This gear takes the drive round a right angle in an exoskeleton's hip or knee, at 35:11, and passes 35 N m to the joint, or 50 in a rare overload. Its mate is a straight bevel pinion with 11 teeth of module 1.75, 20 degrees pressure angle, a face of 9.5 mm and a profile shift of +0.25, and the pair needs 0.18 mm of backlash. From the common apex of the pitch cones, a hub with a 14 mm pilot, six M5 threads on a 22 mm circle and a 3 mm dowel at radius 11.5, midway between two of them, meets the gear at 8.3 mm through a 0.3 mm shim, which is picked from 0.1 to 0.5 to set the backlash; the housing leaves a radius of 31.9 mm and ends at 16.4 mm, with a 2 mm bevel in the corner between, the gear runs in grease, and 200 are wanted a year.

The ratio and the pinion set 35 straight teeth with a shift of −0.25. At the middle of the face the pitch radius is 26.1 mm, so 50 N m puts 50,000 / 26.1 = 1,916 N on the teeth. That needs hard flanks on a tough core: 16MnCr5, case-hardened 0.35 mm deep to 58 HRC.

The blank is turned and all gaps are milled in one holding, which keeps their spacing true. Each gap is 0.09 mm wider than nominal, this gear's half of the backlash. Straight flanks would let the teeth bear on their ends, so each flank is also eased by 0.015 mm toward both ends; the middle of the face bears, and sets the backlash. Bore and seat are ground after hardening, because the quench moves them.

The outside is 62.2 mm, 0.8 mm clear of the housing all round, and the back stays 1 mm clear of its end. A 1.5 mm chamfer passes the housing's bevel by 0.9 mm. A recess of 33 mm sinks the screw heads and leaves a web of 3.7 mm, with six holes and one for the dowel.

CAD program (build123d, mm):

```python
"""Crown gear. Runs in grease; its flanks are eased toward both ends, so that they bear in the middle."""

import math
from build123d import *

LEFT, RIGHT = 1, -1
SIDES = (LEFT, RIGHT)
HUB_PILOT_D = 14
HUB_PCD = 22
HUB_DOWEL_R = 11.5
MODULE, PINION_TEETH, CROWN_TEETH, PRESSURE_ANGLE = 1.75, 11, 35, 20
ADDENDUM, SHIFT, BACKLASH, FACE_W, ROOT_FULLNESS = 0.85, 0.25, 0.18, 9.5, 0.95  # the backlash leaves room for what the quench distorts
EASING = 0.015  # of each flank, at both ends of the face
CONE_DISTANCE = MODULE / 2 * math.hypot(PINION_TEETH, CROWN_TEETH)
DRIVE_Z = 28
CROWN_D, CROWN_WEB_Z, CROWN_SEAT_Z, CROWN_BACK_Z, CROWN_CHAMFER, CROWN_RECESS_D = 62.2, 36.3, 40, 43.4, 1.5, 33
CROWN_GAP_AT = 270
METRIC = {2: (0.4, 2.4, 4.4), 3: (0.5, 3.4, 6.72), 4: (0.7, 4.5, 8.96), 5: (0.8, 5.5, 11.2), 6: (1, 6.6, 13.44)}
CUT = dict(mode=Mode.SUBTRACT)


def polar(r, degrees):
    return r * math.cos(math.radians(degrees)), r * math.sin(math.radians(degrees))


def ring_of(diameter, count, start=0):
    return [polar(diameter / 2, start + 360 * k / count) for k in range(count)]


def level(z, frame=Pos()):
    """The plane at z that faces up the frame's z."""
    return Plane(frame * Pos(0, 0, z))


def outline(corners):
    """A face from corners (x, y) or (x, y, radius)."""
    with BuildSketch() as sketch:
        points = [c[:2] for c in corners]
        area = sum(a[0] * b[1] - a[1] * b[0] for a, b in zip(points, points[1:] + points[:1]))
        Polygon(*(points if area > 0 else points[::-1]), align=None)
        for x, y, *radius in corners:
            if radius and radius[0]:
                fillet(sketch.vertices().sort_by_distance((x, y, 0))[0], radius[0])
    return sketch.sketch


def discs(points, diameter):
    with BuildSketch() as sketch:
        with Locations(*points):
            Circle(diameter / 2)
    return sketch.sketch


def prism(sketch, z0, z1, frame=Pos(), mode=Mode.ADD):
    """Extrudes a sketch from z0 to z1 of a frame."""
    return extrude(frame * Pos(0, 0, z0) * sketch, amount=z1 - z0, dir=Plane(frame).z_dir, mode=mode)


def turned(profile, frame=Pos(), mode=Mode.ADD):
    """Revolves corners (r, z) about a frame's z."""
    return revolve(frame * Rot(90, 0, 0) * outline(profile), Axis(frame.position, Plane(frame).z_dir), mode=mode)


def drilled(face, points, diameter, depth):
    prism(discs(points, diameter), -depth, 0, face.location, **CUT)


HUB_SCREWS = ring_of(HUB_PCD, 6)
CROWN_DOWEL = (0, HUB_DOWEL_R)


def bevel_gear(teeth):
    """Pitch cone, tip cone and the lowest working cone of the pinion or the crown, in radians."""
    mate, shift = (CROWN_TEETH, SHIFT) if teeth == PINION_TEETH else (PINION_TEETH, -SHIFT)
    pitch = math.atan2(teeth, mate)
    base = math.asin(math.sin(pitch) * math.cos(math.radians(PRESSURE_ANGLE)))
    tip, foot = (pitch + math.atan(h * MODULE / CONE_DISTANCE) for h in (ADDENDUM + shift, shift - ADDENDUM))
    return dict(pitch=pitch, base=base, tip=tip, foot=max(foot, base + 1e-4), shift=shift)


def tooth_gap(teeth):
    """Half a gap on the back cone's tangent plane, as (across, up): a spherical involute flank, and the bottom of its round root."""
    g = bevel_gear(teeth)
    def roll(cone):
        return math.acos(math.cos(cone) / math.cos(g["base"])) / math.sin(g["base"]) - math.acos(math.tan(g["base"]) / math.tan(cone))
    half = (math.pi / 2 - 2 * g["shift"] * math.tan(math.radians(PRESSURE_ANGLE)) + BACKLASH / 2 / MODULE) / teeth
    def point(share):
        cone = g["foot"] + (g["tip"] + 0.012 - g["foot"]) * share
        turn = half + roll(cone) - roll(g["pitch"])
        ray = Vector(math.sin(cone) * math.cos(turn), math.sin(cone) * math.sin(turn), math.cos(cone)).rotate(Axis.Y, -math.degrees(g["pitch"]))
        return ray.Y / ray.Z * CONE_DISTANCE, ray.X / ray.Z * CONE_DISTANCE
    (x0, y0), (x1, y1) = point(0), point(0.001)
    lean = math.atan2(x1 - x0, y1 - y0)
    return [point(k / 5) for k in range(6)], y0 - ROOT_FULLNESS * x0 * (1 - math.sin(lean)) / math.cos(lean)


def gap_plane(teeth, scale=1):
    """The plane of tooth_gap, for a gear on z with its apex at the origin and a gap on +x."""
    pitch = bevel_gear(teeth)["pitch"]
    ray = Vector(math.sin(pitch), 0, math.cos(pitch))
    return Plane(ray * CONE_DISTANCE * scale, (0, -1, 0), ray)


def cut_teeth(teeth, start):
    """Seven sections keep the eased flanks within 0.001 of a smooth curve."""
    flank, root = tooth_gap(teeth)
    first, last = 1 - (FACE_W + 1) / CONE_DISTANCE, 1.1
    with BuildPart(mode=Mode.PRIVATE) as gap:
        for k in range(7):
            size = first + (last - first) * k / 6
            ease = EASING * (1 + 2 * (size - 1) * CONE_DISTANCE / FACE_W) ** 2  # none at the middle of the face
            eased = [(x * size + ease, y * size) for x, y in flank]
            with BuildSketch(gap_plane(teeth, size)):
                with BuildLine():
                    for way in SIDES:
                        Spline(*[(way * x, y) for x, y in eased])
                    (x0, y0), (x1, y1) = eased[0], eased[-1]
                    ThreePointArc((-x0, y0), (0, root * size), (x0, y0))
                    Line((-x1, y1), (x1, y1))
                make_face()
        loft(ruled=True)
    add([Rot(0, 0, start + 360 * k / teeth) * gap.part for k in range(teeth)], **CUT)


def tip_corners(teeth):
    """(r, z) of the tooth tips at the small and the large end."""
    g = bevel_gear(teeth)
    slant = CONE_DISTANCE / math.cos(g["tip"] - g["pitch"])
    return [(slant * f * math.sin(g["tip"]), slant * f * math.cos(g["tip"])) for f in (1 - FACE_W / CONE_DISTANCE, 1)]


def crown_profile():
    """z from the apex of the pitch cones."""
    small, large = tip_corners(CROWN_TEETH)
    web, seat, back = (z - DRIVE_Z for z in (CROWN_WEB_Z, CROWN_SEAT_Z, CROWN_BACK_Z))
    r, bore = CROWN_D / 2, HUB_PILOT_D / 2 + 0.01
    return [(bore, web), (small[0], web), small, large, (r, large[1] + 3 * (r - large[0])), (r, back - CROWN_CHAMFER), (r - CROWN_CHAMFER, back),
            (CROWN_RECESS_D / 2, back), (CROWN_RECESS_D / 2, seat, 0.5), (bore, seat)]


with BuildPart() as crown:
    turned(crown_profile())
    cut_teeth(CROWN_TEETH, CROWN_GAP_AT)
    seat = level(CROWN_SEAT_Z - DRIVE_Z)
    drilled(seat, HUB_SCREWS, METRIC[5][1], CROWN_SEAT_Z - CROWN_WEB_Z)
    drilled(seat, [CROWN_DOWEL], 3.1, CROWN_SEAT_Z - CROWN_WEB_Z)

result = crown.part
```
